A 4.5 mm cable leaves a small plastic housing, and someone will tug it with 60 N. This part presses it into place so that the pull never reaches the soldered joints.

The cable lies in two notched ribs, each 1.2 mm wide and 3.6 mm apart between centres. The notches are 3.7 mm deep from the ribs' faces. On either side, 7 mm from the cable's centreline, stands a 6 mm boss whose end is level with those faces. Each boss takes a 2.9 mm tapping screw, 9.5 mm long with a 5.5 mm head. A circuit board lies 8.5 mm from the boss ends, on the side where the screws go in.

The jacket is soft plastic and mustn't be cut. Indoors, some damp, 0 to 60 °C. Volume: 2,000 a year.

A flat bar is enough, because the notches already shape the cable. Screwed down onto the bosses, it closes each notch to 3.7 mm, so the squeeze is always 0.8 mm however hard the screws are driven.

To hold 60 N by friction alone, at 0.3 on two sides, the bar must press with about 100 N. Over the 14 mm between the screws that bends it with 350 N mm. A section 7.5 × 2 mm then sees 70 MPa, which stainless 304 bears easily, and it won't rust in the damp. Whether a squeeze of 0.8 mm presses that hard depends on the jacket, and tighter screws can't add to it, so pull a clamped sample of the cable with 60 N before the bars are ordered.

The 7.5 mm width covers both ribs, which span 4.8 mm, and the screw heads. With rounded ends the bar is 21.5 mm long. The holes are 3.2 mm, clear of the screws. Bar and heads together take less than 5 mm of the 8.5 mm above the board.

It is laser-cut from sheet, with no tool to pay for at this volume, and tumbled so that no edge bites the jacket.

The model, in CadQuery:

```python
"""Cable clamp."""

import cadquery as cq

CLAMP_SPAN = 14
CLAMP_W = 7.5
CLAMP_T = 2
CLAMP_HOLE = 3.2
CLAMP_HOLES = [(0, CLAMP_SPAN / 2), (0, -CLAMP_SPAN / 2)]

result = (
    cq.Workplane("XY")
    .slot2D(CLAMP_SPAN + CLAMP_W, CLAMP_W, 90)
    .extrude(CLAMP_T)
    .faces(">Z")
    .workplane(origin=(0, 0, CLAMP_T))
    .pushPoints(CLAMP_HOLES)
    .hole(CLAMP_HOLE)
)
```
